Where the 31.95 mm stainless stem of a DN500 gate valve's air cylinder leaves through the floor, a bush must guide it, keep air at up to 7 bar out of the vented chamber below, and stop the piston. Measured from the floor, the aluminium housing has a 45 mm bore, chamfered 0.6 mm, that runs 69 mm down into a 104 mm chamber; the piston lands 5 mm above the floor with up to 12.4 kN, and a disc on the stem rises to 76 mm below it. A leaning link pushes the stem sideways with up to 0.8 kN (3.5 kN × tan 12.3°), 271 mm below the floor when shut; the stroke is 124 mm, service comes every 10,000 cycles, the temperature reaches 60 °C, and 50 bushes are needed a year.

Guiding, sealing and stopping are combined in one bush, turned from CuSn12 bronze. Bronze runs on a stainless stem without seizing, and the bush can be replaced when worn.

It reaches 74 mm below the floor, 2 mm short of the disc. The side force acts 197 mm below that end, so length matters. Over the full 79 mm, the lower end takes 0.8 × (197 + 79) / 79 = 2.8 kN. Half the length would double that.

A 56 mm collar, 5 mm high, receives the piston and rests on the floor with 12,400 N / 787 mm² = 16 MPa.

One O-ring groove in the 32 mm bore seals the stem, and another outside seals the housing. They lie 7.5 mm apart along the bush, because at the same height only 0.75 mm of bronze would be left between them.

A retaining-ring groove just below the housing's bore keeps the bush from rising with the stem.

CAD program (FreeCAD, mm):

```python
"""Guide bush."""

import FreeCAD as App
import Part
from FreeCAD import Vector

THIN_GROOVE = 4.5
PIN_PLAY = 0.05
ROOM_H = 190
FLOOR_H = 259
STEM_D = 32
GUIDE_D, GUIDE_L, COLLAR_D, COLLAR_H, STEM_SEAL_Z, GUIDE_SEAL_Z = 45, 74, 56, 5, -4, -16
STEM_GROOVE_D = 38
GUIDE_GROOVE_D = 39.5
CIRCLIP_D = 42.5
CIRCLIP_GROOVE = 1.85


def tube(outer, inner, z, height):
    base = Vector(0, 0, z)
    return Part.makeCylinder(outer / 2, height, base).cut(Part.makeCylinder(inner / 2, height, base))


def groove(p, outer, inner, middle, width):
    return p.cut(tube(outer, inner, middle - width / 2, width))


def rim(p, d, z):
    """The round edges of one diameter at the given height."""
    return [e for e in p.Edges if isinstance(e.Curve, Part.Circle)
            and abs(2 * e.Curve.Radius - d) < 0.001 and abs(e.Curve.Center.z - z) < 0.001]


p = tube(COLLAR_D, STEM_D, 0, COLLAR_H)
p = p.fuse(tube(GUIDE_D - PIN_PLAY, STEM_D, -GUIDE_L, GUIDE_L)).removeSplitter()
p = p.makeChamfer(1, rim(p, GUIDE_D - PIN_PLAY, -GUIDE_L) + rim(p, STEM_D, -GUIDE_L))
p = groove(p, STEM_GROOVE_D, STEM_D, STEM_SEAL_Z, THIN_GROOVE)
p = groove(p, GUIDE_D, GUIDE_GROOVE_D, GUIDE_SEAL_Z, THIN_GROOVE)
p = groove(p, GUIDE_D, CIRCLIP_D, ROOM_H - FLOOR_H - CIRCLIP_GROOVE / 2, CIRCLIP_GROOVE)

result = p
Part.show(result)
```
